The wrist servo of a tabletop robot arm sits between two equal parts, one on its ears and one 25 mm behind them. Together they hang the servo, and the head that it turns, from a block on the forearm.

- Datum: the wrist axis, x forward along the forearm.
- The servo's case, 40.3 x 20 mm, is centred at x −10 and reaches into both parts.
- M3 screws at x 13.95 and −34.05, y ±5. The rear pair goes into the forearm's block.
- A bracket swings round the front, 90 degrees each way: stay within 23 mm of the axis there. The forearm's web is at x −41.
- Load, carried back to the rear screws: 1.6 N and 0.16 N m, in the part's plane.
- 600 a year.

This is a frame round a servo: a 41.1 x 20.6 mm window, four 3.2 mm holes, and as little else as the load allows. Laser-cut 3 mm ABS gives all of it in one flat cut.

At 56 x 26 mm it leaves 2.7 mm along each side of the window. If one frame carried everything without help from the servo's case, each side strip would take 0.8 N across 41 mm. That is 16 N mm on 3 x 2.7² / 6 = 3.6 mm³, or 4.5 MPa; the 0.16 N m adds under 1 MPa. ABS yields near 40 MPa.

The corners are rounded to 6 mm, so the front sweeps a radius of just under 20 mm, inside the bracket's room. The rear edge ends 3 mm short of the forearm's web.

The model, in FreeCAD:

```python
"""Wrist frame."""

import FreeCAD as App
import Part
from FreeCAD import Vector

SHEET = 3  # black ABS
M3_HOLE = 3.2
CORNER = 2
SERVO_L, SERVO_W, SERVO_AXIS = 40.3, 20, 10.1
SERVO_MID = SERVO_AXIS - SERVO_L / 2
EAR_PITCH = (48, 10)
HEAD_EAR, TAIL_EAR = ([(SERVO_MID + i * EAR_PITCH[0] / 2, j * EAR_PITCH[1] / 2) for j in (1, -1)] for i in (1, -1))  # holes at the output's end and at the other
EAR_HOLES = HEAD_EAR + TAIL_EAR
WINDOW = (SERVO_L + 0.8, SERVO_W + 0.6)
FRAME = (56, 26)


def servo_seat():
    """Window and ear holes of a standard servo, about its output."""
    window = Part.makeBox(*WINDOW, SHEET + 2, Vector(SERVO_MID - WINDOW[0] / 2, -WINDOW[1] / 2, -1))
    holes = [Part.makeCylinder(M3_HOLE / 2, SHEET + 2, Vector(x, y, -1)) for x, y in EAR_HOLES]
    return Part.makeCompound([window] + holes)


seat = servo_seat()
frame = Part.makeBox(*FRAME, SHEET, Vector(SERVO_MID - FRAME[0] / 2, -FRAME[1] / 2, 0))
frame = frame.makeFillet(3 * CORNER, [e for e in frame.Edges if e.BoundBox.ZLength > SHEET / 2])
frame = frame.cut(seat)

result = frame
Part.show(result)
```
